To make a table robot hop, a small motor must spin a mass off its centre and shake the body with at least 1.8 N at 5,500 rpm. The part sits on a knurled shaft, 2.03 mm over the crests, which ends 9 mm from the motor's front; it may fill the space from 2 mm to 9 mm from that front and swing out to 8 mm from the shaft's axis. The motor gives 0.55 mN·m running and 1.5 stalled, the overhang should be short to spare its plain bush, and the yearly need is ten.

At 5,500 rpm (576 rad/s), 1.8 N asks for 5.4 g·mm of unbalance. Dense metal keeps that small, and brass C360 mills cleanly, so the part is cut from square bar with its bore in the same setting.

It is half a disc of 6.5 mm radius, 5 mm thick, on a hub of 2.3 mm radius. That makes 3.1 g with its centre 2.4 mm off the axis, or 7.4 g·mm, which gives just over 2.4 N. A full disc would add mass and cancel the shaking.

Lifting the weight takes 0.07 mN·m, so the motor starts from any position.

The 2 mm bore presses over the knurl with 0.03 mm of interference, and the crests bite into the brass. The hub leaves 1.3 mm of metal round the bore on the light side. Fillets of 1.6 mm blend hub and half-disc. At 5 mm thick it fits on the shaft with 2 mm to spare in length, so it can sit close to the bush.

The part in CadQuery (millimetres):

```python
"""Weight. Half a disc on a hub; the mass lies toward +x.

The shaft's axis is z; z = 0 is the weight's face toward the motor, which lies at least 2 mm from the motor's front.
"""

import cadquery as cq

MOTOR_SHAFT_D = 2
WEIGHT_R, WEIGHT_HUB_R, WEIGHT_T, WEIGHT_BLEND = 6.5, 2.3, 5, 1.6

hub = cq.Workplane("XY").circle(WEIGHT_HUB_R).extrude(WEIGHT_T)

weight = (
    cq.Workplane("XY")
    .moveTo(0, -WEIGHT_R)
    .threePointArc((WEIGHT_R, 0), (0, WEIGHT_R))
    .close()
    .extrude(WEIGHT_T)
    .union(hub)
    .edges("|Z")
    .filter(lambda e: abs(abs(e.Center().y) - WEIGHT_HUB_R) < 0.01)
    .fillet(WEIGHT_BLEND)
    .faces(">Z")
    .workplane(origin=(0, 0, 0))
    .hole(MOTOR_SHAFT_D)
)

result = weight
```
